A coil inserting machine's ram runs 290 mm idle before it picks up the stripper that pushes the coils. A loose spacer sets that pick-up point, and is changed for another when the stator's stack height changes. Design the one for a 120 mm stack.

- At home the ram's nose is 410 behind the stripper's rear face. An 80 mm spacer already sits against that face.
- The nose is bronze, 34.9 square with a 20 mm hole, and pushes with 6 kN.
- Spacers and stripper are clamped on a rod, 15.95 in diameter, against its 19.95 shoulder.
- The blades' holder, 70 long with a bore of 48.2, slides over both spacers. At home its rear end is 70 behind the stripper's face. The stripper moves up to 140 forward relative to it, then returns.
- Four sprung balls in that bore reach in to radius 23.3.
- Production: 60 a year.

The length follows from the idle stroke: 410 - 290 - 80 = 40 mm. It is a plain sleeve of C45, turned, with the 16 mm bore reamed in the same chucking so that it runs true to the outside.

At home its rear end lies 120 behind the stripper, 50 behind the holder. After 140 mm of relative travel it has left the holder's front by 140 - 50 - 70 = 20 mm. It therefore has to find its way back into a 48.2 bore on each return. The rear end tapers over 4 mm, from 45 to the full 48.1. That leads it in with 1.6 mm to spare all round, and because 22.5 is less than the balls' 23.3, the taper also lifts them out of the way.

The flat rear face, 45 across, takes the nose and the rod's shoulder. The nose bears on about 880 mm2, so 6 kN gives 7 MPa, which is light for bronze on steel.

The part in CadQuery (millimetres):

```python
"""Short spacer. Its rear face lies on z = 0, and z points forward, toward the stripper."""

import cadquery as cq

HOLDER_BORE = 48.2
SPACERS = (40, 80)

# (radius, z) corners about the z axis
profile = [
    (8, 0),
    (22.5, 0),
    (HOLDER_BORE / 2 - 0.05, 4),
    (HOLDER_BORE / 2 - 0.05, SPACERS[0]),
    (8, SPACERS[0]),
]

spacer = cq.Workplane("XZ").polyline(profile).close().revolve(360, (0, 0, 0), (0, 1, 0))

result = spacer
```
